Two cable bundles, 29 and 20 mm thick and without sleeves, roll over the cast iron floor of a round trough in a robot's base whenever the robot swings, up to 170° each way, two shifts a day. Rough iron would wear through their jackets. Design what lies between. Measure from the swing axis, with 0° at the front. The floor is flat from 78 to 132 mm radius, with 8 mm fillets beyond. Drain holes of 6.6 mm lie at 105 mm radius, at 0°, 90°, 180° and 270°, and must stay open. The bundles are tied down on machined seats 24 mm across, at 105 mm radius and ±141°; keep off these. Height is scarce, as it sets the cables' bend. Quantity: 400 a year.

The cables need a smooth, slippery surface that costs almost no height. A flat 1 mm PET sheet does that, bonded down so that no screw head stands in their way. Laser cutting gives the outline and holes in one step without a die, which suits 400 a year.

The sheet is part of a ring from 79 to 131 mm radius. That stays 1 mm inside the flat on both edges, so it never rides up a fillet and lifts. It covers 250°, from −125° to +125°, and ends about 17 mm short of the tie seats. Three drains fall inside it. Their holes are 10 mm, which leaves 1.7 mm all round for placing the sheet by hand in the glue.

CAD program (CadQuery, mm):

```python
"""Floor liner."""

import math
import cadquery as cq


def polar(radius, angle):
    return radius * math.cos(math.radians(angle)), radius * math.sin(math.radians(angle))


def circle(diameter, count, first=0):
    return [polar(diameter / 2, first + 360 * k / count) for k in range(count)]


LINER_THICK = 1
FLOOR_LINER = (158, 262)
FLOOR_LINER_ARC = 250
DRAINS = circle(210, 4)

inside, outside = FLOOR_LINER[0] / 2, FLOOR_LINER[1] / 2
half_arc = FLOOR_LINER_ARC / 2

liner = (
    cq.Workplane("XY")
    .moveTo(*polar(inside, -half_arc))
    .threePointArc((inside, 0), polar(inside, half_arc))
    .lineTo(*polar(outside, half_arc))
    .threePointArc((outside, 0), polar(outside, -half_arc))
    .close()
    .extrude(LINER_THICK)
    .faces(">Z")
    .workplane(origin=(0, 0, 0))
    .pushPoints(DRAINS)
    .hole(10)
)

result = liner
```
